We need a removable front for the foot of a bench robot arm; the controller sits behind it. Measure from the foot's axis and underside. The foot is a cylinder 92 mm across. Its front opening is 48 wide and 36 high from the underside, with 4.2 mm radii at the top corners. Between heights 33 and 36 the opening ends in a flat face 26 in front of the axis. A 2 mm floor sheet has its top at height 2.5 and its round front edge 43.2 from the axis; you may fasten through it from below, 39.5 in front of the axis. The foot stands on the bench, held by four M6 screws from below. The controller board, at heights 8.5 to 10.1, ends 33.5 in front.

The door comes off whenever a plug is changed. It takes a 50 N push by hand, keeps a 2.5 mm rod out, and must not shield a radio behind it. Indoor use with splashes; 300 a year.

A radio behind the door rules out metal, and 300 a year doesn't pay for a mould, so I print it in PA12 powder and paint it. Powder also carries the overhanging shelf without supports.

The door is a 2.5 mm wall that continues the foot's 92 mm cylinder. It leaves 0.3 mm at the sides and top, far too little for a 2.5 mm rod.

One screw is enough for a door that often comes off. It goes in from the front: the head of a screw from below would lie under the foot, so on a plain bench the foot would have to be unbolted for each change of a plug. The screw is a countersunk M3 x 10, and holds the door to a metal block that stays on the floor sheet.

I ask the floor sheet's designer for this block: aluminium, 10 mm wide, 6.5 mm deep and 12 mm high, with its front face 42 mm in front of the axis. It ends 35.5 mm in front of the axis, 2 mm short of the board. An M3 x 8 through the sheet, 39.5 mm in front of the axis, goes 6 mm into it from below. The door's screw has a thread right through it from the front, 8.5 mm above the sheet, and passes 1 mm over the other's tip. The block is screwed down before the foot is mounted, with the door on it to square it.

The door meets the block with a flat seat, 14 mm wide and 12 mm high. In a pocket of this seat a 2.5 x 1 mm O-ring grips the screw's thread. It keeps the loosened screw in the door, whose edges give no hold, so that the screw's head serves as a handle.

That screw holds only the bottom. At the top a 2.4 mm shelf runs back to 26.3 mm from the axis. Pushed, it closes a gap of 0.3 mm and rests on the foot's flat face, so any further push goes into the foot. Until then the push levers on both screws: at worst 50 N at the top edge, 33 mm above the floor sheet, tips the block on its inner edge, 4 mm from the screw below it, and pulls with 50 x 33 / 4 = 410 N. On the 5 mm² of an M3 screw that is 82 MPa; a stainless one of class 70 bears 450. The door itself tips on the block's top edge, 21 mm below the push and 3.5 mm above its own screw, and pulls with 50 x 21 / 3.5 = 300 N. Round a head 5.5 mm across, with 2 mm of wall behind its rim and so 35 mm² of plastic, that is 9 MPa of shear; PA12 bears over 20.

The part in CadQuery (millimetres):

```python
"""Foot door. The plastic panel in the front of the foot, through which the radio works."""

import cadquery as cq

SEAM = 0.2  # gap between two covers; the door's is 0.1 more
FOOT_R = 46
FOOT_CEILING = 33
DOOR_WIDE, DOOR_HIGH, DOOR_CORNER, DOOR_WALL, DOOR_DEEP = 48, 36, 4.2, 2.5, 26
FLOOR_Z = 0.5
FLOOR_THICK = 2
BLOCK_FACE, DOOR_SCREW_Z = -42, 11  # front of the metal block on the floor sheet; height of the screw that holds the door to it

FLOOR_TOP = FLOOR_Z + FLOOR_THICK

wall = (
    cq.Workplane("XY")
    .circle(FOOT_R)
    .circle(FOOT_R - DOOR_WALL)
    .extrude(DOOR_HIGH + 1)
    .faces("<Z")
    .edges()
    .chamfer(0.2)
)

# flat seat against the block
seat = cq.Workplane("XY", origin=(0, BLOCK_FACE - 1.25, FLOOR_TOP)).box(14, 2.5, 12, centered=(True, True, False))

# a shelf that takes a knock to the foot
shelf = (
    cq.Workplane("XY", origin=(0, 0, FOOT_CEILING + 0.3))
    .circle(FOOT_R - 1)
    .extrude(DOOR_WALL)
    .intersect(
        cq.Workplane("XY", origin=(0, -DOOR_DEEP - 0.3 - FOOT_R, FOOT_CEILING + 0.3))
        .box(2 * FOOT_R, FOOT_R, DOOR_WALL, centered=(True, False, False))
    )
)

outline = (
    cq.Workplane("XZ")
    .rect(DOOR_WIDE - 2 * SEAM - 0.2, 2 * (DOOR_HIGH - SEAM - 0.1))
    .extrude(FOOT_R + 1)
    .edges("|Y")
    .fillet(DOOR_CORNER)
)

door = wall.union(seat).union(shelf).intersect(outline)

# for an M3 screw from the front
door = (
    door.copyWorkplane(cq.Workplane("XZ", origin=(0, -FOOT_R, 0)))
    .moveTo(0, DOOR_SCREW_Z)
    .cskHole(3.4, 7, 90, depth=5)
)

# for the O-ring that keeps the screw in the door
door = door.cut(cq.Workplane("XZ", origin=(0, BLOCK_FACE, DOOR_SCREW_Z)).circle(3).extrude(1.2))

result = door
```
